At the front of the robot, two load rails slope down forward at 23 degrees and end above a level deck. This part carries their lower ends.

Datum: the line across the rails' undersides at their ends, at the robot's centreline. "Down" is square to the rails.
- The deck's surface lies 60 mm down from the datum.
- The rails are angles, 314 mm apart between their upright webs, with 31 mm flanges turned inward.
- A camera's guard, 63 mm wide and 50 mm high, is welded to the middle of the front face, from the datum down.
- The camera's lead passes through an M12 gland, 54 mm to the robot's right and 44 mm down. It is tied up on its way, 54 mm to the left and 27 mm down.

Each rail presses down with up to 740 N. Outdoors; 120 a year.

One folded sheet can reach across both rails, stand on the deck and carry the camera's guard. I use 2 mm S235, laser cut and folded twice, then welded and powder coated with the rack.

The web stands square to the rails, 60 mm high, so the guard and the gland sit on a flat face. Its top is folded back 45 mm under the rails' flanges, which gives long weld seams. The foot is 20 mm long and folded 23 degrees off square to the web, so that it lies flat on the level deck.

At 314 mm the sheet spans exactly from web to web of the rails and bears under the full flanges.

The gland's hole is 12.2 mm. Two slots, 9 × 5 mm, lie 27 mm down at 54 mm to either side; the left one takes the lead's tie.

The part in build123d (millimetres):

```python
"""Mirrored support."""

import math
from build123d import *

SHEET = 2
DECK_Z = 278
SLOPE = 23
APEX_Z = 470
RAIL_L = 350
SUPPORT_W, SUPPORT_TOP, SUPPORT_FOOT, TIE_SLOT_Y, TIE_SLOT_DROP = 314, 45, 20, 54, 27
SUPPORT_H = (APEX_Z - DECK_Z) / math.cos(math.radians(SLOPE)) - RAIL_L * math.tan(math.radians(SLOPE))
LEAD_GLAND_Y = 54
LEAD_GLAND_DROP = 44
ELBOW_THREAD = 12


def polar(r, degrees, centre=(0, 0)):
    return centre[0] + r * math.cos(math.radians(degrees)), centre[1] + r * math.sin(math.radians(degrees))


def folded(corners, t, plane, r=None):
    """Section of bent sheet: one face runs through the corners, the metal lies to its left, inside radius r, or else t."""
    line, r = [Vector(p) for p in corners], r or t
    ways = [(b - a).normalized() for a, b in zip(line, line[1:])]
    left = [Vector(-w.Y, w.X) for w in ways]
    back = [p + (a + b) * t / (1 + a.dot(b)) for p, a, b in zip(line, left[:1] + left, left + left[-1:])]
    with BuildSketch(plane) as section:
        Polygon(*line, *back[::-1], align=None)
        for p, q, a, b in zip(line[1:], back[1:], ways, ways[1:]):
            outside, inside = (p, q) if a.cross(b).Z > 0 else (q, p)
            fillet(section.vertices().sort_by_distance(outside)[0], r + t)
            fillet(section.vertices().sort_by_distance(inside)[0], r)
    return section.sketch


def make_end_support():
    """In the rail's axes, from the rail's lower end."""
    foot = polar(SUPPORT_FOOT, 180 + SLOPE, (0, -SUPPORT_H))
    with BuildPart() as support:
        extrude(folded([foot, (0, -SUPPORT_H), (0, 0), (-SUPPORT_TOP, 0)], SHEET, Plane.XY), SUPPORT_W / 2, both=True)
        with BuildSketch(Plane.YZ):
            with Locations((-LEAD_GLAND_DROP, -LEAD_GLAND_Y)):
                Circle(ELBOW_THREAD / 2 + 0.1)
            with Locations((-TIE_SLOT_DROP, -TIE_SLOT_Y), (-TIE_SLOT_DROP, TIE_SLOT_Y)):
                SlotOverall(9, 5)
        extrude(amount=-SHEET, mode=Mode.SUBTRACT)
    return support.part


with BuildPart() as support:
    add(make_end_support())
    mirror(about=Plane.XY, mode=Mode.REPLACE)

result = support.part
```
